Between the last joint of a robot arm and its tool head sits this collar, which also carries a camera bracket and a small circuit board. Distances are from the joint's turning seam, along the axis.

The joint's output flange is 53 mm across, with its face at 9 mm and eight M2 side threads at 6 mm. A silicone band 5 mm wide, let 0.5 mm into the collar, covers those screws. Below the flange, from 1 to 4 mm, a 49 × 53 × 3 mm shaft seal is pressed into the collar and runs on the joint's fixed housing. The tool head has a 52 mm bore, begins at 27 mm and is held by eight M2 screws from the side at 30 mm. The board is 43 mm across, on three M2 screws on a 37 mm circle, and cables reach it through the joint. The bracket's foot is 26 mm wide and 14 mm high, centred at 16 mm, 27.5 mm off the axis; it has two M2.5 screws 10.8 mm apart and the camera's lead between them in a 5 mm rubber sleeve.

The tool may pull with 88 N at 58.5 mm and twist with 29 N m. The arm here is 58 mm across, and is sealed to IP54. Quantity: 1,000 a year.

The joint's flange and the tool head must line up, so both fits belong on one turned piece. I use 6061-T6 and then mill one flat and drill the holes.

A 53 mm socket takes the flange and the shaft seal. Above it a 3.5 mm web seats on the flange's face and holds the board's three threads; its 31 mm opening passes the cables. The bore beyond is 44 mm, 0.5 mm clear of the board all round.

The upper end is a 51.88 mm spigot for the tool head, with an O-ring groove beyond the screw threads, which stops water that creeps along the fit. It can't stop water that follows a screw: these eight threads, and the bracket's two, run right through into the bore. Those screws, and the eight at the flange, must go in with threadlocker round the thread and under the head, to seal them.

Eight M2 screws carry the twist: 29 / (8 × 0.0265) = 137 N each, which is modest.

The flat for the bracket is milled as a slot 14.2 mm high, so its edges keep the foot from turning. The wall there is 5.5 mm, enough for M2.5 threads. A 4.5 mm hole squeezes the lead's sleeve and seals it.

The part in build123d (millimetres):

```python
"""Camera collar."""

from types import SimpleNamespace
from build123d import *

class Sizes(SimpleNamespace):
    __hash__ = object.__hash__


SHOULDER_HEIGHT = 240.5
UPPER_ARM_LENGTH = 256
FOREARM_LENGTH = 210
HAND_LENGTH = 144
SEAM = {1: 137, 3: 153, 5: 128, 7: 114}  # of each roll joint, from the base or from the pitch axis before it
PITCH_BAND = {2: 11.5, 4: 4.5, 6: 2}  # middle of each pitch joint's band, from the roll axis
SLIP = 0.04
EDGE, GAP = 0.3, 0.5
CORD, THIN_CORD = 1.5, 1  # O-rings
GLAND = {CORD: (2.6, 2), THIN_CORD: (1.6, 1.4)}  # their grooves: diameter below the bore that is sealed, and width
PITCH = {2: 0.4, 2.5: 0.45, 3: 0.5, 4: 0.7, 5: 0.8, 6: 1}
CLEARANCE = {2: 2.2, 2.5: 2.7, 3: 3.2, 4: 4.3}
SUNK_HEAD = 2.24
SUNK_BY = 0.1
LARGE = Sizes(
    name="L", seat=76, band_at=7.5, band=7, side_screw=(3, 8),
    face=11, dish=(34, 42), link_pcd=53, link_screw=(4, 10), link_web=4,
    roller=(40, 65, 10), roller_pitch=52, roller_d=3.8, roller_kn=10.6, roller_grams=(93, 67), clamp_t=3.8,
    gear=25, ratio=100, rated=60, peak=107, speed=180, gear_pd=63.5, gear_od=69, gear_w=7.5, cup=10, gear_grams=(47, 38, 100),
    gear_screws=16, gear_screw=(2.5, 12), boss=40, boss_t=3, boss_bore=20, boss_pcd=31, boss_screw=(4, 10),
    motor=70, stack=10, coil=5, rim=2.5, air_gap_d=51, rotor_bore=40, motor_nm=0.75, motor_amps=12, peak_amps=21, motor_grams=(89, 96, 52), lead_r=30.5,
    cap_t=4.5, shaft=17, bearing="6803", bearing_od=26, tube=12, shrink=0.07, key=(3, 0.9), pin_at=23, coil_r=26, spring=Sizes(d=36.6, t=0.5, free=1.3, fitted=0.7, newtons=110),
    washer=Sizes(t=0.35, free=2.2),
    post_pcd=64, post_h=8, board=70, bus_x=6, bus_y=15, bus_pins=(8, 8), coax_x=(17, -9.5), head_angles=(35, -50), fuse=None, supply_amps=9.8)
MEDIUM = Sizes(
    name="M", seat=66, band_at=7, band=6, side_screw=(2.5, 6),
    face=10, dish=(26, 37), link_pcd=46, link_screw=(3, 8), link_web=3.5,
    roller=(30, 55, 10), roller_pitch=42.1, roller_d=3.8, roller_kn=8.36, roller_grams=(71, 49), clamp_t=3.3,
    gear=20, ratio=80, rated=30, peak=51, speed=225, gear_pd=50.8, gear_od=59, gear_w=6.5, cup=8, gear_grams=(52, 28, 62),
    gear_screws=16, gear_screw=(2, 10), boss=32, boss_t=2.5, boss_bore=15, boss_pcd=22.5, boss_screw=(3, 8),
    motor=60, stack=10, coil=4.5, rim=2.5, air_gap_d=43, rotor_bore=33, motor_nm=0.5, motor_amps=8, peak_amps=14, motor_grams=(68, 62, 39), lead_r=25.5,
    cap_t=4, shaft=15, bearing="6802", bearing_od=24, tube=10, shrink=0.06, key=(3, 0.9), pin_at=20, coil_r=22, spring=Sizes(d=31.7, t=0.4, free=1.1, fitted=0.6, newtons=80),
    washer=Sizes(t=0.35, free=2),
    post_pcd=54, post_h=8, board=59, bus_x=3, bus_y=13, bus_pins=(8, 6), coax_x=(9, -8.5), head_angles=(60, -60), fuse=7, supply_amps=6.5)
SMALL = Sizes(
    name="S", seat=53, band_at=6, band=5, side_screw=(2, 6),
    face=9, dish=(19, 29), link_pcd=37, link_screw=(2.5, 8), link_web=3,
    roller=(25, 41, 8), roller_pitch=32.7, roller_d=3, roller_kn=3.83, roller_grams=(29, 21), clamp_t=2.5,
    gear=17, ratio=80, rated=10, peak=29, speed=225, gear_pd=43.2, gear_od=47.2, gear_w=5.5, cup=7.5, gear_grams=(16, 18, 38),
    gear_screws=12, gear_screw=(2, 10), boss=27, boss_t=2, boss_bore=11, boss_pcd=18.5, boss_screw=(2.5, 8),
    motor=48, stack=8, coil=4, rim=1.8, air_gap_d=34, rotor_bore=25, motor_nm=0.22, motor_amps=4, peak_amps=9, motor_grams=(36, 37, 21), lead_r=20,
    cap_t=3.5, shaft=12, bearing="6801", bearing_od=21, tube=8, shrink=0.05, key=(2.5, 0.6), pin_at=None, coil_r=20,
    washer=Sizes(t=0.3, free=2),
    post_pcd=40, post_h=6, board=45, bus_x=1.5, bus_y=11.3, bus_pins=(4, 4), coax_x=(6.5, -6.5), head_angles=(-62, -62), fuse=5, supply_amps=2.9)
SIZE = {1: LARGE, 2: LARGE, 3: MEDIUM, 4: MEDIUM, 5: SMALL, 6: SMALL, 7: SMALL}
RING_SCREWS = 8
SEAL_HUB = 2.2
TAIL_PILOT = 1
WASHER_H = 1.4
BEARING_W = 5
SEAL_W = 3
STAR_T = 2
STAR_HUB_L = 6
LINING_T = 0.5
DISC_BRAKE_T = 9.5
BRAKE_WEB = 1.8
PLATE_T = 6
SENSOR_GAP = 2.6
CODE_T = 1
CODE_PLAY = 1
CODE_HUB = 4
for s in (LARGE, MEDIUM, SMALL):
    s.nut, s.clamp_thread, s.ring_face = s.roller[1] + 2, s.roller[0] - 1, round(s.roller_pitch - 2.5)
    s.rear = s.seat - 2
    s.seal_bore = s.rear + 0.2
    s.cup_room = round(s.gear_pd + 1.8)
    s.collar = s.shaft + 2.5
    s.output_code, s.motor_code = s.tube + 13, s.tube + 24
    s.z_boss = -s.roller[2] - s.clamp_t - 0.2
    s.z_gear = s.z_boss - s.cup
    s.z_cap = s.z_gear - s.gear_w
    s.z_nose, s.z_skirt = s.z_gear + SEAL_HUB - SEAL_W, s.z_cap - s.cap_t
    s.z_front_bearing = s.z_cap - SEAL_W - 1 - WASHER_H
    s.z_stack = s.z_cap - s.cap_t - 1 - s.coil
    s.z_brake = s.z_stack - s.stack - 1
    s.z_star = s.z_brake - LINING_T - STAR_T
    s.z_pin = s.z_star - GAP
    s.z_collar = s.z_brake - (STAR_HUB_L if s.pin_at else GAP)
    s.z_rear_bearing = s.z_collar - (0 if s.pin_at else DISC_BRAKE_T - BEARING_W)
    s.z_back = s.z_rear_bearing - BEARING_W - (0 if s.pin_at else BRAKE_WEB)
    s.z_plate, s.z_end, s.z_board = s.z_back + PLATE_T, s.z_back + 1, s.z_back - s.post_h
    s.z_ring, s.z_tail = s.z_board + SENSOR_GAP, s.z_rear_bearing - BEARING_W - TAIL_PILOT
    s.z_tube, s.z_shaft_end, s.z_bush = s.z_ring + CODE_T / 2, s.z_ring + CODE_T + CODE_PLAY, s.z_ring + CODE_HUB + CODE_PLAY
SHOULDER = Sizes(pitch=2, roll=1, drum=41.5, barrel=41.5, back=70, crown=5, edge=26, lean=(28, 92, 3), waist=(33, 92, 48), full=2.4,
                 throat=-6.5, shelf=64, slope=14, camber=(9, 6.5), scoop=26, soft=22, blend=19, wall=3)
UPPER_ARM = Sizes(pitch=2, roll=3, drum=41.5, barrel=36, back=44.5, crown=1, edge=15, lean=(11, 82, 25), waist=(23, 97, 40), full=4,
                  throat=-18.5, shelf=51, slope=28, camber=(3, 7), scoop=14, soft=21, blend=17, wall=3, cap=66)
ELBOW = Sizes(pitch=4, roll=3, drum=36, barrel=36, back=71, crown=6, edge=26, lean=(36, 92, 7), waist=(31, 92, 46), full=2.4,
              throat=-9, shelf=62, slope=15, camber=(9, 6), scoop=24, soft=26, blend=19, wall=2.8)
FOREARM = Sizes(pitch=4, roll=5, drum=36, barrel=30, back=35, crown=1, edge=14, lean=(8, 68, 21), waist=(18, 84, 36), full=4,
                throat=-12, shelf=41, slope=30, camber=(2.5, 6), scoop=12, soft=19, blend=14, wall=2.9, cap=57)
WRIST = Sizes(pitch=6, roll=5, drum=30, barrel=30, back=66.5, crown=6, edge=26, lean=(36, 73, 7), waist=(23.5, 73, 36), full=2.4,
              throat=-9, shelf=45.5, slope=15, camber=(7.5, 5), scoop=20, soft=23, blend=15, wall=2.7)
HAND = Sizes(pitch=6, roll=7, drum=30, barrel=29, back=31, crown=1, edge=13, lean=(6, 60, 18), waist=(19, 61, 25), full=4,
             throat=-8, shelf=32, slope=27, camber=(2, 5), scoop=10, soft=15, blend=12, wall=2.9, cap=47)
GROOVE = 0.5
LIP = 0.7
MOUTH_STOCK = 1.5
CAP_SEAT = 1.5
CAP_RIM = 2
for k in (SHOULDER, UPPER_ARM, ELBOW, FOREARM, WRIST, HAND):
    p, r = SIZE[k.pitch], SIZE[k.roll]
    k.pitch_frame = Pos(PITCH_BAND[k.pitch] + p.band_at, 0, 0) * Rot(0, 90, 0)
    k.lip_end = -p.band_at + p.band / 2 + LIP
    if k.roll < k.pitch:  # a knuckle stands on a roll output and holds a pitch cartridge
        seam = {1: SHOULDER_HEIGHT, 3: UPPER_ARM_LENGTH, 5: FOREARM_LENGTH}[k.roll] - SEAM[k.roll]
        k.roll_frame, k.mouth = Pos(0, 0, -seam), PITCH_BAND[k.pitch] - p.band / 2
    else:  # a swept link hangs on a pitch output and holds a roll cartridge
        seam = SEAM[k.roll]
        k.pitch_frame = Rot(0, 180, 0) * k.pitch_frame
        k.roll_frame, k.mouth = Rot(0, 180, 0) * Pos(0, 0, seam), MOUTH_STOCK - PITCH_BAND[k.pitch] - p.band / 2 - LIP - GAP
        k.z_cap, k.opening = k.back - PITCH_BAND[k.pitch] - p.band_at - CAP_SEAT, k.cap - 2 * CAP_RIM
    k.foot = seam - r.band_at - r.band / 2
COLLAR_END, COLLAR_SPIGOT, COLLAR_BORE, COLLAR_WEB = 27, 52, 44, 3.5
HEAD_BAND = HAND_LENGTH - SEAM[7]
TOOL_BOARD_PCD = 37
CLEVIS_Z = 16
CLEVIS_H = 14
CLEVIS_W = 26
CLEVIS_SEAT = 27.5
DUCT = 4.5
CLEVIS_SCREW_X = 5.4
HEAD_SEAL_Z = HEAD_BAND + 2.5
UP = (Align.CENTER, Align.CENTER, Align.MIN)


def steps(z, *rows):
    """Corners (radius, z) of a stepped face that runs down from z; a row is (diameter, z at its end), or a cone (diameter, z, diameter there)."""
    corners = []
    for d, end, *cone in rows:
        corners += [c for c in ((d / 2, z), ((cone or [d])[0] / 2, end)) if c not in corners]
        z = end
    return corners


def broken(corners, size=EDGE):
    """The same line with its square outside corners chamfered; the metal lies to its right."""
    out = corners[:1]
    for a, b, c in zip(corners, corners[1:], corners[2:]):
        u, v = Vector(*b) - Vector(*a), Vector(*c) - Vector(*b)
        if u.normalized().cross(v.normalized()).Z < -0.8 and min(u.length, v.length) > 2.2 * size and b[0]:
            out += [tuple(Vector(*b) - u.normalized() * size)[:2], tuple(Vector(*b) + v.normalized() * size)[:2]]
        else:
            out.append(b)
    return out + corners[-1:]


def turned(outside, inside, grooves=(), recesses=()):
    """Half section of a turned piece. Grooves outside and recesses inside are (diameter, z from, z to)."""
    return Sizes(outside=broken([inside[0], *outside, inside[-1]])[1:-1], inside=broken([outside[-1], *inside[::-1], outside[0]])[-2:0:-1], grooves=grooves, recesses=recesses)


def half_section(corners, at=Location()):
    return Face(Wire.make_polygon([(r, 0, z) for r, z in corners])).moved(at)


def spin(corners, at=Location(), mode=Mode.ADD):
    revolve(half_section(corners, at), Axis(at), mode=mode)


def spin_turned(t):
    spin(t.outside + t.inside[::-1])
    for d, a, b in t.grooves:
        spin([(d / 2, a), (d, a), (d, b), (d / 2, b)], mode=Mode.SUBTRACT)
    for d, a, b in t.recesses:
        spin([(0, a), (d / 2, a), (d / 2, b), (0, b)], mode=Mode.SUBTRACT)


def gland(bore, cord, z):
    depth, width = GLAND[cord]
    return bore - depth, z + width / 2, z - width / 2


def circle_of(pcd, z, count, first=0, way=Location()):
    """Places on a bolt circle; each Z points out of the work."""
    return [Rot(0, 0, first + 360 * i / count) * Pos(pcd / 2, 0, z) * way for i in range(count)]


def round_of(d, z, count=RING_SCREWS, first=0):
    return circle_of(d, z, count, first, Rot(0, 90, 0))


def within(frame, places):
    return [frame * p for p in places]


def plain(places, d, depth, **more):
    return Sizes(**{"places": places, "d": d, "depth": depth, "tap": 0, "sink": 0, "ream": 0, **more})


def sunk(places, m, depth):
    return plain(places, CLEARANCE[m], depth + 0.5, sink=round(SUNK_HEAD * m + 2 * SUNK_BY, 2))


def tapped(places, m, length, pitch=None):
    pitch = pitch or PITCH[m]
    return plain(places, m - pitch, length + 3.6 * pitch, tap=m, pitch=pitch, tap_depth=length + 2 * pitch)


def drill(*patterns):
    for h in patterns:
        d = h.ream or h.d
        wall = steps(0, (h.tap, -h.tap_depth), (d, -h.depth)) if h.tap else steps(0.02, (h.sink + 0.04, (d - h.sink) / 2, d), (d, -h.depth)) if h.sink else steps(0, (d, -h.depth))
        for place in h.places:
            spin([(0, 0.2), (wall[0][0], 0.2), *wall, (0, -h.depth - 0.3 * d)], place, Mode.SUBTRACT)


def band_holes(s, radius, z, frame=Location(), skip=0):
    return sunk(within(frame, round_of(2 * (radius - GROOVE), z)[skip:]), s.side_screw[0], radius - s.seat / 2)


CLEVIS_FOOT = Pos(0, -CLEVIS_SEAT, CLEVIS_Z) * Rot(90, 0, 0)
SPIGOT_END = HEAD_BAND + 4.2


def camera_collar_section():
    s = SMALL
    return turned(steps(SPIGOT_END, (COLLAR_SPIGOT - 3 * SLIP, COLLAR_END), (2 * HAND.barrel, GAP / 2)),
                  steps(SPIGOT_END, (COLLAR_BORE, s.face + COLLAR_WEB), (s.dish[1] + 2, s.face), (s.seat, GAP / 2)),
                  grooves=[(2 * (HAND.barrel - GROOVE), s.band_at + s.band / 2, s.band_at - s.band / 2), gland(COLLAR_SPIGOT, THIN_CORD, HEAD_SEAL_Z)])


def clevis_screws(height):
    return [CLEVIS_FOOT * Pos(side * CLEVIS_SCREW_X, 0, height) for side in (-1, 1)]


def camera_collar_holes():
    return (band_holes(SMALL, HAND.barrel, SMALL.band_at), tapped(round_of(COLLAR_SPIGOT, HEAD_BAND), 2, (COLLAR_SPIGOT - COLLAR_BORE) / 2),
            tapped(circle_of(TOOL_BOARD_PCD, SMALL.face + COLLAR_WEB, 3, 90), 2, COLLAR_WEB), tapped(clevis_screws(0), 2.5, 6.6), plain([CLEVIS_FOOT], DUCT, 6))


with BuildPart() as collar:
    spin_turned(camera_collar_section())
    with Locations(CLEVIS_FOOT):
        Box(2 * CLEVIS_W, CLEVIS_H + 0.2, 5, align=UP, mode=Mode.SUBTRACT)
    drill(*camera_collar_holes())

result = collar.part
```
